This lever turns the screw that locks the slider of a bench height gauge. The screw's head end is 5.96 mm in diameter and 8 mm long, with a flat 2.4 mm from its axis over the outer 7 mm. A 3 mm stop pin stands parallel to the axis, 8.2 mm from it. The finger end points 75° from the pin when tight and must be stopped by the pin after about 70° more, at 144°. A dial rim of 30 mm radius has its centre 39.4 mm from the axis, 29° from the pin on the side away from the finger end, and must stay clear. A thumb pushes with up to 20 N. We need 3,000 a year for indoor use with oily hands.

The lever must grip a flat, give the thumb some length and stop itself on the pin. I cut it from 8 mm aluminium 5052 plate by laser, ream the 6 mm bore, tap one M4 hole and anodise it black. The finger end is 24 mm out, so 20 N gives 480 N·mm. Across the bore, 6 of the hub's 12 mm are left, and the stress is 480 x 6 x 12 / (8 x (12³ - 6³)) = 2.9 MPa.

A short tail opposite the finger end does two jobs. Its round end, of 3.5 mm radius and centred 5.2 mm out, meets the pin when the lever is free. It also gives length for the M4 set screw that bears on the flat: a 6 mm screw ends 8.4 mm from the axis, inside the tail's 8.7 mm. That reach also stays clear of the dial rim, 9.4 mm away at its nearest.

The model, in FreeCAD:

```python
"""Lock lever. Its set screw bears on the lock screw's flat."""

from math import acos, cos, degrees, radians, sin

import FreeCAD as App
import Part
from FreeCAD import Vector


def polar(r, angle):
    return r * cos(radians(angle)), r * sin(radians(angle))


LEVER_L, LEVER_T, LEVER_RADII, LEVER_BORE, LEVER_TAIL, TAIL_R = 24, 8, (6, 3), 6, 5.2, 3.5

hub, end = LEVER_RADII
flank = degrees(acos((hub - end) / LEVER_L))
hub_x, hub_y = polar(hub, flank)
end_x, end_y = polar(end, flank)

hub_right, hub_left = Vector(hub_x, -hub_y, 0), Vector(hub_x, hub_y, 0)
end_right, end_left = Vector(LEVER_L + end_x, -end_y, 0), Vector(LEVER_L + end_x, end_y, 0)
lever_wire = Part.Wire([
    Part.LineSegment(hub_right, end_right).toShape(),
    Part.Arc(end_right, Vector(LEVER_L + end, 0, 0), end_left).toShape(),
    Part.LineSegment(end_left, hub_left).toShape(),
    Part.Arc(hub_left, Vector(-hub, 0, 0), hub_right).toShape(),
])
lever = Part.Face(lever_wire).extrude(Vector(0, 0, LEVER_T))

tail_right, tail_left = Vector(-LEVER_TAIL, -TAIL_R, 0), Vector(-LEVER_TAIL, TAIL_R, 0)
tail_wire = Part.Wire([
    Part.makePolygon([tail_right, Vector(0, -TAIL_R, 0), Vector(0, TAIL_R, 0), tail_left]),
    Part.Arc(tail_left, Vector(-LEVER_TAIL - TAIL_R, 0, 0), tail_right).toShape(),
])
tail = Part.Face(tail_wire).extrude(Vector(0, 0, LEVER_T))

bore = Part.makeCylinder(LEVER_BORE / 2, LEVER_T)
set_screw_hole = Part.makeCylinder(4 / 2, LEVER_L, Vector(0, 0, LEVER_T / 2), Vector(-1, 0, 0))

result = lever.fuse(tail).removeSplitter().cut(bore).cut(set_screw_hole)
Part.show(result)
```
